This plate clamps a switch handle to the outside of a cabinet door and seals it to IP65. Datum: shaft axis and the door's outer face, Z towards the operator.

- Door: centre hole 16, four 4.5 holes on a 48 square. Two M4 screws pull the plate on, at ±(24, 24); their heads are 3.1 high.
- Flat foam gasket, 2 thick, to be squeezed by about 30%.
- Hub: 14 mm journal turning on the axis, sealed by a 14 x 1.5 O-ring. O-rings 4.5 x 1 go under the screw heads.
- Shroud: a cap 61.6 square inside, its underside at Z 7.5. Two 2.9 x 9.5 tapping screws hold it, at radius 11.8 and angles of 90 and 250 degrees.
- Load: 4 N m from the operator, passed on by the shroud.

Washed down and knocked in use. We will build 50,000 a year.

Sealing comes first, so the door side is one flat face. Four spacers, 1.4 mm high, stand on the door round its holes. They set the 2 mm gasket to 1.4 mm, a 30% squeeze that doesn't depend on how hard the screws are driven.

The O-ring's gland is 16.4 mm wide, which squeezes its 1.5 mm cord by about a fifth on the journal. The screw seals sit in recesses 0.8 mm deep, for 20%. The screw seats are at Z 4.1, so the heads end at 7.2, under the shroud.

The plate is 61.5 mm square and fits the shroud closely. The 4 N m therefore passes through the square and not through the small screws. At the two M4 screws, 33.9 mm out, it is 4,000 / 67.8 = 59 N each.

It is moulded in glass-filled PA6, with a 2 mm face, cored and cross-ribbed on the side that the shroud hides.

The shroud's two pilot holes stand in the centres of their bosses, at 90 and 250 degrees and a radius of 11.8. They are sunk from the front on a plane whose y runs against Y, so the program turns their y over. Mirrored, at 270 and 110 degrees, they would miss the centres by 4.1 mm, and the shroud couldn't be screwed on.

The part in CadQuery (millimetres):

```python
"""Front plate. The door's outer face is at Z = PLATE_T (8.5) here, not at Z = 0."""

import math

import cadquery as cq

ROUND_DRAFT = 0.7
WALL = 1.8
BOSS_R = 2.8
PILOT = 2.3
PLATE_T = 8.5
SKIN = 2
BOLT_SQUARE = 48
BOLT_HOLE = 4.5
BOLT_SEAT = 12.6
BOLTS = ((-BOLT_SQUARE / 2, -BOLT_SQUARE / 2), (BOLT_SQUARE / 2, BOLT_SQUARE / 2))
HUB_D = 14
FRONT = 61.5
GASKET_GAP = 1.4
SPACER_D = 7
FRONT_Z = PLATE_T + GASKET_GAP
GLAND_D = 16.4
GLAND_H = 2.1
SEAL_GLAND_D = 6.6
SEAL_GLAND_H = 0.8
SHROUD_TOP = 18
PAD_R = 11.8
PAD_ANGLES = (90, 250)
PADS = [
    (PAD_R * math.cos(math.radians(a)), PAD_R * math.sin(math.radians(a)))
    for a in PAD_ANGLES
]


def up(z):
    return cq.Workplane("XY", origin=(0, 0, z))


def down(z):
    """A workplane that faces the back; its y runs against Y."""
    return cq.Workplane(cq.Plane((0, 0, z), (1, 0, 0), (0, 0, -1)))


def rounded_square(side, radius):
    return cq.Sketch().rect(side, side).vertices().fillet(radius)


top, floor = SHROUD_TOP - SKIN, FRONT_Z + SKIN
plate = up(FRONT_Z).placeSketch(rounded_square(FRONT, 3)).extrude(top - FRONT_Z, taper=1)

# Cored and ribbed under the shroud, with bosses for its screws, screw seats and the O-ring's gland
core = down(top).placeSketch(rounded_square(FRONT - 2 * SKIN, 1.5)).extrude(top - floor, taper=1)
bosses = cq.Sketch().circle(GLAND_D / 2 + WALL).push(PADS).circle(BOSS_R).reset().clean()
plate = (
    plate.cut(core)
    .union(up(floor).placeSketch(bosses).extrude(top - floor, taper=1))
    .union(up(floor).rect(FRONT - SKIN, 1.4).extrude(top - floor, taper=1))
    .union(up(floor).rect(1.4, FRONT - SKIN).extrude(top - floor, taper=1))
    .union(up(floor).pushPoints(BOLTS).circle(4.4).extrude(BOLT_SEAT - floor))
)

# Spacers that bear on the door and set the gasket's squeeze
plate = plate.union(
    down(FRONT_Z)
    .rarray(BOLT_SQUARE, BOLT_SQUARE, 2, 2)
    .circle(SPACER_D / 2)
    .extrude(GASKET_GAP, taper=1)
)
plate = (
    plate.copyWorkplane(up(BOLT_SEAT))
    .pushPoints(BOLTS)
    .cboreHole(BOLT_HOLE, SEAL_GLAND_D, SEAL_GLAND_H, BOLT_SEAT - PLATE_T)
)
plate = plate.cut(down(top).circle(GLAND_D / 2).extrude(GLAND_H))
plate = plate.cut(
    down(top).circle(HUB_D / 2 + 0.3).extrude(top - FRONT_Z, taper=ROUND_DRAFT)
).cut(
    down(top)
    .pushPoints([(x, -y) for x, y in PADS])  # y turned over, to meet the bosses
    .circle(PILOT / 2 + 0.05)
    .extrude(top - FRONT_Z, taper=ROUND_DRAFT)
)

result = plate
```
